- The back wall of a machine base, 1,730 mm wide and 770 high. It carries two lift-off service doors.
- Datum: middle of the lower edge, seen from outside.
- Doors: 678 x 588 mm, about 5 kg each, centred at x ±395, z 370. Their welded hinges stand at x ±741, z 140 and 600, with 22 mm pins. A shut door must not lift off.
- Frame behind: posts 50 mm wide at x 0 and ±765; a rail from z 685 to 735.
- Side walls start 30 mm in from the rear face and meet this part there.
- Mains cable and air enter through M20 glands at x -825, z 58 and 18 in that order, below the doors.
- Factory floor, indoors. Yearly need: 40.

One DC01 sheet, 1.5 mm thick, is laser-cut and gets a single fold at each upright edge. The 30 mm returns stiffen the edges and bring the seam with the side walls round the corner.

Two openings of 650 x 560 mm let the doors lap 14 mm all round. They end 20 mm short of the outer posts and 35 below the rail, so the hinges sit on sheet with a post close behind.

To keep a shut door on its pins, a 5.4 mm hole at x ±680, z 668.5 takes a clinch nut for an M4 screw. Its 7 mm head stands 1 mm above the door's top edge at z 664, far less than the 22 mm of pin. Two 20.5 mm holes take the glands, between the outer post and the fold.

The part in OpenSCAD (millimetres):

```openscad
// Rear skin.

$fn = 96;
eps = 0.01;

SIDES = [-1, 1];

CAP_HEAD = 7;  // M4
CLINCH_HOLE = 5.4;
WIDTH = 1730;
SKIN = 1.5;  // sheet thickness
RETURN = 30;  // width of a folded edge
BASE_LOW = 90;
DECK = 860;
BASE_H = DECK - BASE_LOW;

// service openings
HATCH_X = 395;
HATCH_Z = 460;
HATCH_W = 650;
HATCH_H = 560;

INLETS = [for (z = [148, 108]) [825, z]];  // mains and air, below the service door's swing
INLET_HOLE = 20.5;
DOOR_LAP = 14;
SERVICE_H = HATCH_H + 2 * DOOR_LAP;
DOOR_STOPS = [for (s = SIDES) [s * 680, HATCH_Z + SERVICE_H / 2 + 1 + CAP_HEAD / 2]];  // a screw's head just above each shut service door keeps it on its pins

// Holes through the sheet at these x and z.
module drilled(points, d) {
    for (p = points)
        translate([p[0], -eps, p[1]])
            rotate([-90, 0, 0])
                cylinder(d = d, h = SKIN + 2 * eps);
}

// The area within a fold of radius r, up to y = top.
module fold_outline(r, top) {
    bend = 2 * SKIN;  // the bends' centres, in from the outer faces
    hull() {
        for (s = SIDES)
            translate([s * (WIDTH / 2 - bend), bend])
                circle(r);
        translate([-(WIDTH / 2 - bend + r), bend])
            square([WIDTH - 2 * bend + 2 * r, top - bend]);
    }
}

// A sheet across the whole cabinet, its face on y = 0, with both upright edges folded back.
module wall(high) {
    linear_extrude(high)
        difference() {
            fold_outline(2 * SKIN, RETURN);
            fold_outline(SKIN, RETURN + 1);
        }
}

difference() {
    wall(BASE_H);
    for (s = SIDES)
        translate([s * HATCH_X - HATCH_W / 2, -eps, HATCH_Z - BASE_LOW - HATCH_H / 2])
            cube([HATCH_W, SKIN + 2 * eps, HATCH_H]);
    drilled([for (p = INLETS) [-p[0], p[1] - BASE_LOW]], INLET_HOLE);
    drilled([for (p = DOOR_STOPS) [-p[0], p[1] - BASE_LOW]], CLINCH_HOLE);
}
```
